A robot's chest carries a hollow beam that hides cables and holds lights. Design its body. The datum is the chest's face, the centreline and the top of two brackets.

The brackets are 50 mm wide, at x ±195. Their arms reach 60 mm forward, with outer faces 166 mm apart. Each upper arm has two M4 threads, 16 mm apart, and each lower arm has one in its middle, all 40 mm from the chest. A 0.6 kg scanner stands over the left bracket, and its screws go through the beam into it. Its lead passes 23 mm from the chest.

A light strip 588 mm long runs across the front, 110 mm below the datum, with its lead in the middle. Separate pieces will close the ends. Tools pass upright in front, on an axis 172 mm from the chest, and need 50 mm of radius. Rain and sun. Quantity: 50 a year.

Since the brackets carry the scanner, the beam is only a skin: 4 mm ABS sheet, hot-bent to an open C that slides over the brackets from the front. Bare ABS grows brittle in the sun, so the sheet must have an outer layer of ASA. It is 590 mm long for the light strip and 174 mm high, so its inside meets the arms' outer faces 166 mm apart.

It stands 104 mm out from the chest, which leaves 68 mm to the tools' axis where they need 50. The lower front edge is bevelled, and a window up to 392 mm wide is cut into it for an inset.

Four M4 screws above and two below clamp the sheet on the brackets. An 11 mm hole takes the scanner's lead with a grommet, and a 4.5 mm hole the light's.

The part in FreeCAD (millimetres):

```python
"""Beam. The chest's face is y = -4, the centreline x = 0 and the brackets' top z = 1168; the front is toward -y."""

import math
import FreeCAD as App
import Part
from FreeCAD import Vector

HOT_BEND = 10
PANEL_T = 4
BEAM_X = 295
BEAM_Y = -108
BEAM_TOP = 1172
BEAM_LOW = 998
LIGHT_Z = 1058
BEAM_PATH = [(-PANEL_T, BEAM_TOP), (BEAM_Y, BEAM_TOP), (BEAM_Y, 1020), (-84, BEAM_LOW), (-PANEL_T, BEAM_LOW)]
RECESS_X, RECESS_TOP, RECESS_L = (188, 196), 1034, 20  # in the beam's lower edge: half widths, top, and length down the bevel
BRACKET_X = 195
GROMMET_HOLE = 11
CLEARANCE = {3: 3.4, 4: 4.5, 5: 5.5, 6: 6.6, 8: 9, 10: 11, 12: 13.5}


def outline(points, radii=None):
    """A face through points; radii, one per point, round the corners where they are not 0."""
    radii = radii or [0] * len(points)
    edges, corners = [], []
    for k, (p, radius) in enumerate(zip(points, radii)):
        if not radius:
            corners.append((p, p))
            continue
        back = (points[k - 1] - p).normalize()
        ahead = (points[(k + 1) % len(points)] - p).normalize()
        half = back.getAngle(ahead) / 2
        start = p + back * (radius / math.tan(half))
        end = p + ahead * (radius / math.tan(half))
        middle = p + (back + ahead).normalize() * (radius / math.sin(half) - radius)
        edges.append(Part.Arc(start, middle, end).toShape())
        corners.append((start, end))
    for k in range(len(corners)):
        edges.append(Part.LineSegment(corners[k - 1][1], corners[k][0]).toShape())
    return Part.Face(Part.Wire(Part.sortEdges(edges)[0]))


def mirrored(half):
    """The points of an outline that is symmetric about x = 0."""
    return [*half, *((-x, z) for x, z in reversed(half) if x)]


def extrude_x(face, half):
    """A face on x = 0, extruded by half to each side."""
    return face.translated(Vector(-half, 0, 0)).extrude(Vector(2 * half, 0, 0))


def drill(shape, places, d, depth):
    """Each place is a point on a face and the direction out of the material."""
    return shape.cut([Part.makeCylinder(d / 2, depth, point, out * -1) for point, out in places])


def strip(path, thickness, radius):
    """The section of a bent sheet on x = 0: path is its outer, left-hand face, radius the inside of every bend."""
    points = [Vector(0, y, z) for y, z in path]
    ways = [(b - a).normalize() for a, b in zip(points, points[1:])]
    rights = [Vector(0, w.z, -w.y) for w in ways]
    inner = [points[0] + rights[0] * thickness]
    for k in range(1, len(points) - 1):
        inner.append(points[k] + (rights[k - 1] + rights[k]) * (thickness / (1 + rights[k - 1].dot(rights[k]))))
    inner.append(points[-1] + rights[-1] * thickness)
    bends = len(points) - 2
    radii = [0, *[radius + thickness] * bends, 0, 0, *[radius] * bends, 0]
    return outline(points + inner[::-1], radii)


def on_front(points, y):
    return [(Vector(x, y, z), Vector(0, -1, 0)) for x, z in points]


def on_top(points, z):
    return [(Vector(x, y, z), Vector(0, 0, 1)) for x, y in points]


def on_underside(points, z):
    return [(Vector(x, y, z), Vector(0, 0, -1)) for x, y in points]


LIDAR_LEAD = (-BRACKET_X, -27)
BEVEL = (Vector(0, *BEAM_PATH[3]) - Vector(0, *BEAM_PATH[2])).normalize()
BEVEL_TAN = math.tan(BEVEL.getAngle(Vector(0, 0, -1)) / 2)


def beam_screws(x):
    return on_top([(x + dx, -44) for dx in (-8, 8)], BEAM_TOP) + on_underside([(x, -44)], BEAM_LOW)


knee = BEAM_PATH[2][1] + (HOT_BEND + PANEL_T) * BEVEL_TAN
end = Vector(0, *BEAM_PATH[2]) + BEVEL * RECESS_L
across = Vector(0, -BEVEL.z, BEVEL.y) * 8

beam = extrude_x(strip(BEAM_PATH[::-1], PANEL_T, HOT_BEND), BEAM_X)
recess = outline([Vector(0, BEAM_Y - 8, knee), Vector(0, BEAM_Y + 8, knee), end + across, end - across])
beam = beam.cut(extrude_x(recess, RECESS_X[1]))
recess = outline([Vector(x, BEAM_Y, z) for x, z in mirrored([(RECESS_X[1], knee), (RECESS_X[0], RECESS_TOP)])])
beam = beam.cut(recess.extrude(Vector(0, 8, 0)))
for side in (-1, 1):
    beam = drill(beam, beam_screws(side * BRACKET_X), CLEARANCE[4], PANEL_T)
beam = drill(beam, on_top([LIDAR_LEAD], BEAM_TOP), GROMMET_HOLE, PANEL_T)
beam = drill(beam, on_front([(0, LIGHT_Z)], BEAM_Y), 4.5, PANEL_T)

result = beam
Part.show(result)
```
